Two pole blocks stand side by side in an enclosed transfer switch, and the load leaves from the right one. Design the conductor that joins their lower neutral terminals. It carries 80 A continuously at 40 °C, at 3.5 A/mm² or less.

x counts from the left neutral terminal, y downward from the blocks' lower face, and depth forward from the contacts' rear faces. The terminals are at x 0 and 55. Each has a mouth 12.8 mm wide and 14 mm deep, and clamps over y −16.5 to −2.5 against the contact's rear face. On the right, the load cable comes from below, behind the bar, and needs 11.5 mm of that depth.

The line conductor crosses at y 8 to 10.5, depth 11 to 23. Its own terminals are at x −26 and 29, and its load cable comes from below to the one at 29, at depth −14 to −2.5. Keep 8 mm of air to it. Stay within y 30, x 69 and depth 33. We need 5,000 a year.

The bar has to carry 80 A, leave room for a cable in the same mouth, and pass the line conductor with 8 mm of air. I stamp it from 2.5 mm copper and bend it once, which gives two tongues on a common spine.

The tongues are 11.6 mm wide, to enter the 12.8 mm mouths. Their section is 11.6 × 2.5 = 29 mm², so they carry 80 / 29 = 2.8 A/mm². Their thickness leaves the cable its 11.5 mm.

They run 19 mm below the blocks, which puts the spine 8.5 mm beyond the line conductor. The spine is bent forward, and between the tongues it starts only 11 mm in front of the contact face. The line's load cable therefore passes well behind it. It is 12 mm deep there, or 30 mm².

The inside bend radius equals the thickness, so the copper does not crack. Rounded tongue tips find the mouths easily.

The model, in build123d:

```python
"""Neutral bridging bar.

The origin is the left tongue's tip, on the face that meets the contact.
Y points up, so the brief's y is -16 - Y; X and Z are its x and depth.
"""

from build123d import *

CUT = Mode.SUBTRACT
BLOCK_WIDTH = 55
PAD_WIDTH = 11.6
LINK_BAR_THICK = 2.5
LINK_BAR_DROP = (24, 35)
LINK_BAR_SPINE = (11, 23)


def prism(points, span, plane=Plane.XY, radius=0, mode=Mode.ADD):
    """A polygon on the plane, extruded over the span along the plane's normal."""
    with BuildSketch(plane.offset(span[0])) as outline:
        with BuildLine():
            Polyline(*points, close=True)
        make_face()
        if radius:
            fillet(outline.vertices(), radius)
    extrude(outline.sketch, span[1] - span[0], dir=plane.z_dir, mode=mode)


def bent_strip(plane, inside, outside, radius, thick):
    """The edge view of a bent strip, from the corners of its inner and its outer face."""
    with BuildSketch(plane) as strip:
        with BuildLine():
            FilletPolyline(*inside, radius=radius)
            FilletPolyline(*outside, radius=radius + thick)
            Line(inside[-1], outside[0])
            Line(outside[-1], inside[0])
        make_face()
    return strip.sketch


drop = LINK_BAR_DROP[1]

t, half = LINK_BAR_THICK, PAD_WIDTH / 2
inside = [(0, 0), (-drop, 0), (-drop, LINK_BAR_SPINE[1])]
outside = [(-drop - t, LINK_BAR_SPINE[1]), (-drop - t, -t), (0, -t)]
with BuildPart() as bar:
    extrude(bent_strip(Plane.YZ.offset(-half), inside, outside, t, t), BLOCK_WIDTH + PAD_WIDTH, dir=(1, 0, 0))
    prism([(half, -3 * t), (BLOCK_WIDTH - half, -3 * t), (BLOCK_WIDTH - half, LINK_BAR_SPINE[0]), (half, LINK_BAR_SPINE[0])], (0, drop + t), Plane.XZ, t, CUT)
    fillet(bar.edges().filter_by(Axis.Z).group_by(Axis.Y)[-1] + bar.edges().filter_by(Axis.Y).group_by(Axis.Z)[-1], t / 2)

result = bar.part
```
